Two batteries stand side by side in a mower, 9 mm apart, with their tops 98 mm above the floor plate, and a metal strap with a 6 mm foam pad under it holds them down. One M5 screw pulls the strap toward the floor between the batteries at 2 N m, and this part, one a year, must stop it when the pad is squeezed by about a third, so that neither foam nor battery cases take the screw's force. The box is sheltered, and with the mower on its back the batteries hang on the strap with 41 N.

The gap and the screw leave little choice: something round, under 9 mm outside and over 5 mm inside. Stock 6063 tube of 8 mm with a 1 mm wall fits both, with 0.5 mm to each battery and a 6 mm bore round the screw. It needs only sawing and deburring.

Length is the working size. Battery tops at 98 mm plus a 6 mm pad make 104 mm; sawn to 102 mm, the tube leaves the pad 4 mm thick, squeezed by a third.

At 2 N m the screw pulls about 2/(0.2 x 0.005) = 2,000 N. On 22 mm² of tube that is 91 MPa, about half of the alloy's yield. Buckling would need about 9 kN. The screw can thus be tightened firmly, while the foam alone presses on the batteries.

The model, in CadQuery:

```python
"""Strap pillar."""

import cadquery as cq

FLOOR_TOP = 63
BATTERY_H = 94
CLEAT_LEDGE_T = 4
PAD_T = 6
PAD_SQUEEZE = 2
PILLAR_D = 8
PILLAR_WALL = 1
BATTERY_Z = FLOOR_TOP + CLEAT_LEDGE_T
STRAP_Z = BATTERY_Z + BATTERY_H + PAD_T - PAD_SQUEEZE
outer = PILLAR_D
bore = PILLAR_D - 2 * PILLAR_WALL
length = STRAP_Z - FLOOR_TOP

result = cq.Workplane("XY").circle(outer / 2).circle(bore / 2).extrude(length)
```
